Top cover of a small geared servo, 1,000 a year, for dry, dusty halls. Origin: centre of its underside, z up, mm.

- Case below: 40 x 28, corners R1.5. M2 screws at (±17, ±11) enter 4.3. Dowels 2.5 at (-12, -11.4) and (12, 11.4) stand 3 high.
- Gears sweep Ø17.7 at (-10, 0), Ø15.7 at (0.60, 4.45) and Ø16 at (5.39, -4.56). Keep Ø18.5 free at (8.6, 0).
- Gear pins Ø3: the second centre's ends at z 13.8, the third's at 9.8. Their gears end at 10.8 and 6.3, and each needs a 0.2 shim and 0.1 play.
- Output bearing 6 x 13 x 3.5 at (-10, 0), from z 10.9. It takes 180 N and must slide out. Its shaft passes out of the top to another, whose end turns at z 15.6.
- A block's feet, 16 wide, stand at z 8.3 from x ±20.5 to ±27.5. M3 screws at (±24, ±5) come from below; dowels 2.5 at (±25, 0) reach 3 down.

The cover sets the upper ends of three parallel axes and carries the block's feet, so positions matter most. I mill it from 6061-T6. The bearing seat, pin holes and all four dowel holes are finished in one set-up, so they agree with each other. It is anodised black.

The bearing seat is 13.018 mm, a sliding fit, so the cover lifts off. It ends 0.1 mm above the bearing. A pad raised to z = 15.2 leaves 0.7 mm of metal over the seat and 0.4 mm under the turning shaft.

The gear room follows the gears with about 0.35 mm round their tips. Its roof is at 11.1 mm, which leaves the long pin's gear its shim and play. The short pin gets a 6 mm boss down to 6.6 mm for the same reason. Pin holes are 3.02 mm and 0.15 mm deeper than the pins.

The feet stand on flanges 3.6 mm thick, 55 mm over their ends, with 2.5 mm fillets at the roots. The M2 threads are blind, 6 mm deep.

The model, in CadQuery:

```python
"""Gear cover, built from the centre of its underside. The heights named _Z and the gears' z count from the servo's underside, 28 lower."""

import math
import cadquery as cq

AXIS_X = -10  # the output axis, from the middle of the case
EDGE = 0.3
CASE_L, CASE_W, CASE_R = 40, 28, 1.5
UPPER_SEAM_Z = 28
SHOULDER_Z = 41
CROWN_L, CROWN_W, CROWN_R, CROWN_EDGE_R, CROWN_Z = 37, 25, 2, 1, 42.6
PAD_L, PAD_W, PAD_R, PAD_X, PAD_Z = 17.4, 19, 3, -8.7, 43.2  # raised over the output bearing
FLANGE_Z, FLANGE_T, FLANGE_ROOT_R = 32.7, 3.6, 2.5
FLANGE_HOLES = [(x, y) for x in (-24, 24) for y in (-5, 5)]  # standard servo pattern, 48 x 10
CASE_SCREWS = [(x, y) for x in (-17, 17) for y in (-11, 11)]
CASE_THREAD = 6
DOWELS, BLOCK_DOWELS = [(-12, -11.4), (12, 11.4)], [(-25, 0), (25, 0)]  # they locate the gear cover on the case, and the block on the flanges
DOWEL_D = 2.5
DOWEL_HOLE_DEPTH = 3.6
M2 = 2
M3 = 3
M3_CLEAR = 3.4
M4 = 4
M5 = 5
PITCH, RUN_OUT = {M2: 0.4, M3: 0.5, M4: 0.7, M5: 0.8}, 3  # a blind hole is drilled three pitches past its thread
CEILING_Z = 39.1
GEAR_ROOM = 0.35
PIN_BOSS_D = 6
SHAFT_HOLE_D = 9
MOTOR_X = 8.6
MOTOR_PCD = 14
M2_SINK_D = 4.5


class Gear:
    def __init__(self, module, teeth, shift, z, width):
        self.module, self.teeth, self.shift = module, teeth, shift
        self.z, self.width = z, width  # z: the lower end of the teeth


SHIFT = 0.35
MOTOR_PINION = Gear(0.3, 10, SHIFT, 26.6, 2.3)
FIRST_WHEEL = Gear(0.3, 51, -SHIFT, 27.5, 1.4)
FIRST_PINION = Gear(0.3, 16, SHIFT, 28.9, 2.3)
SECOND_WHEEL = Gear(0.3, 52, -SHIFT, 29.2, 1.8)
SECOND_PINION = Gear(0.4, 13, SHIFT, 31, 3.3)
THIRD_PINION = Gear(0.5, 12, SHIFT, 34, 4.8)
OUTPUT_GEAR = Gear(0.5, 34, -SHIFT, 34.3, 4.4)
PIN_D = 3
PIN_SLIP = 0.02
MAIN_PIN_L, SIDE_PIN_L, PIN_Z, PIN_END_ROOM = 17.8, 13.8, 24, 0.15  # each stands on the floor of a blind seat, and is held at both ends
SHIM_T = 0.2
END_PLAY = 0.1


def top_of(gear):
    return gear.z + gear.width


def tip_d(gear):
    return gear.module * (gear.teeth + 2 + 2 * gear.shift)


def centres(a, b):
    return a.module * (a.teeth + b.teeth) / 2


def polar(origin, radius, angle):
    return origin[0] + radius * math.cos(math.radians(angle)), origin[1] + radius * math.sin(math.radians(angle))


OUTPUT_AT, MOTOR_AT = (AXIS_X, 0), (MOTOR_X, 0)
SPAN, LAST_CENTRES, FIRST_CENTRES = MOTOR_X - AXIS_X, centres(THIRD_PINION, OUTPUT_GEAR), centres(MOTOR_PINION, FIRST_WHEEL)
MAIN_PIN_ANGLE = math.degrees(math.acos((SPAN**2 + LAST_CENTRES**2 - FIRST_CENTRES**2) / (2 * SPAN * LAST_CENTRES)))
SIDE_PIN_ANGLE = -62
MAIN_PIN_AT = polar(OUTPUT_AT, LAST_CENTRES, MAIN_PIN_ANGLE)  # carries the first and the third gear
SIDE_PIN_AT = polar(MAIN_PIN_AT, centres(FIRST_PINION, SECOND_WHEEL), SIDE_PIN_ANGLE)  # carries the second
PIN_BOSS_Z = top_of(SECOND_PINION) + SHIM_T + END_PLAY
COVER_BEARING_OUTER, COVER_BEARING_WIDTH = 13, 3.5  # 618/6: 440 N static, against 180 N from the last mesh at stall
COVER_BEARING_Z = top_of(OUTPUT_GEAR) + 0.2
COVER_SEAT_D = COVER_BEARING_OUTER + 0.018  # H7: this bearing floats, and the cover lifts off it
COVER_SEAT_Z = COVER_BEARING_Z + COVER_BEARING_WIDTH + END_PLAY
BLOCK_L = 55
BLOCK_END_W = 16
END_R = 3
LEG_Z = FLANGE_Z + FLANGE_T


def rounded_plate(length, width, radius, height):
    """A plate with rounded corners, from z = 0 up."""
    return cq.Workplane("XY").box(length, width, height, centered=(True, True, False)).edges("|Z").fillet(radius)


def cylinders(places, d, top, bottom=0):
    return cq.Workplane("XY", origin=(0, 0, bottom)).pushPoints(places).circle(d / 2).extrude(top - bottom)


def gearbox(height):
    room = cylinders([MOTOR_AT], MOTOR_PCD + M2_SINK_D + 2 * GEAR_ROOM, height)
    for at, gear in ((OUTPUT_AT, OUTPUT_GEAR), (MAIN_PIN_AT, FIRST_WHEEL), (SIDE_PIN_AT, SECOND_WHEEL)):
        room = room.union(cylinders([at], tip_d(gear) + 2 * GEAR_ROOM, height))
    return room


def flange_plate():
    return (
        rounded_plate(CASE_L, CASE_W, CASE_R, FLANGE_T)
        .union(rounded_plate(BLOCK_L, BLOCK_END_W, END_R, FLANGE_T))
        .edges("|Z")
        .filter(lambda e: abs(abs(e.Center().x) - CASE_L / 2) < 1e-4 and abs(abs(e.Center().y) - BLOCK_END_W / 2) < 1e-4)
        .fillet(FLANGE_ROOT_R)
    )


def rims(part, z, places, d):
    """The rims at height z of the holes of diameter d at those places."""

    def is_rim(edge):
        if edge.geomType() != "CIRCLE" or abs(edge.radius() - d / 2) > 1e-4:
            return False
        centre = edge.arcCenter()
        return abs(edge.Center().z - z) < 1e-4 and any(math.dist(p, (centre.x, centre.y)) < 1e-4 for p in places)

    return part.edges().filter(is_rim)


shoulder, crown, pad, ceiling, boss = (z - UPPER_SEAM_Z for z in (SHOULDER_Z, CROWN_Z, PAD_Z, CEILING_Z, PIN_BOSS_Z))

# the outside
cover = rounded_plate(CASE_L, CASE_W, CASE_R, shoulder).faces(">Z").edges().chamfer(EDGE)
cover = cover.union(flange_plate().translate((0, 0, FLANGE_Z - UPPER_SEAM_Z)))
crown_plate = rounded_plate(CROWN_L, CROWN_W, CROWN_R, crown - shoulder).faces(">Z").edges().fillet(CROWN_EDGE_R)
cover = cover.union(crown_plate.translate((0, 0, shoulder)))
pad_outline = cq.Sketch().rect(PAD_L, PAD_W).vertices().fillet(PAD_R)
pad_plate = cq.Workplane("XY").placeSketch(pad_outline).extrude(pad - crown, taper=45)
cover = cover.union(pad_plate.translate((PAD_X, 0, crown)))

# the gearbox, with its bearing and pin seats
cover = (
    cover.cut(gearbox(ceiling))
    .union(cylinders([SIDE_PIN_AT], PIN_BOSS_D, ceiling, boss))
    .cut(cylinders([OUTPUT_AT], COVER_SEAT_D, COVER_SEAT_Z - UPPER_SEAM_Z))
    .cut(cylinders([OUTPUT_AT], SHAFT_HOLE_D, pad))
)
for at, pin_top in ((MAIN_PIN_AT, PIN_Z + MAIN_PIN_L), (SIDE_PIN_AT, PIN_Z + SIDE_PIN_L)):
    cover = cover.cut(cylinders([at], PIN_D + PIN_SLIP, pin_top + PIN_END_ROOM - UPPER_SEAM_Z))

# dowels and screws
cover = (
    cover.cut(cylinders(DOWELS, DOWEL_D + PIN_SLIP, DOWEL_HOLE_DEPTH))
    .cut(cylinders(CASE_SCREWS, M2, CASE_THREAD))
    .cut(cylinders(CASE_SCREWS, M2 - PITCH[M2], CASE_THREAD + RUN_OUT * PITCH[M2]))
    .cut(cylinders(FLANGE_HOLES, M3_CLEAR, pad))
    .cut(cylinders(BLOCK_DOWELS, DOWEL_D + PIN_SLIP, pad))
)

cover = rims(cover, ceiling, [OUTPUT_AT], COVER_SEAT_D).chamfer(EDGE)
for z, places, d in ((0, DOWELS, DOWEL_D), (LEG_Z - UPPER_SEAM_Z, BLOCK_DOWELS, DOWEL_D), (ceiling, [MAIN_PIN_AT], PIN_D), (boss, [SIDE_PIN_AT], PIN_D)):
    cover = rims(cover, z, places, d + PIN_SLIP).chamfer(EDGE)

result = cover
```
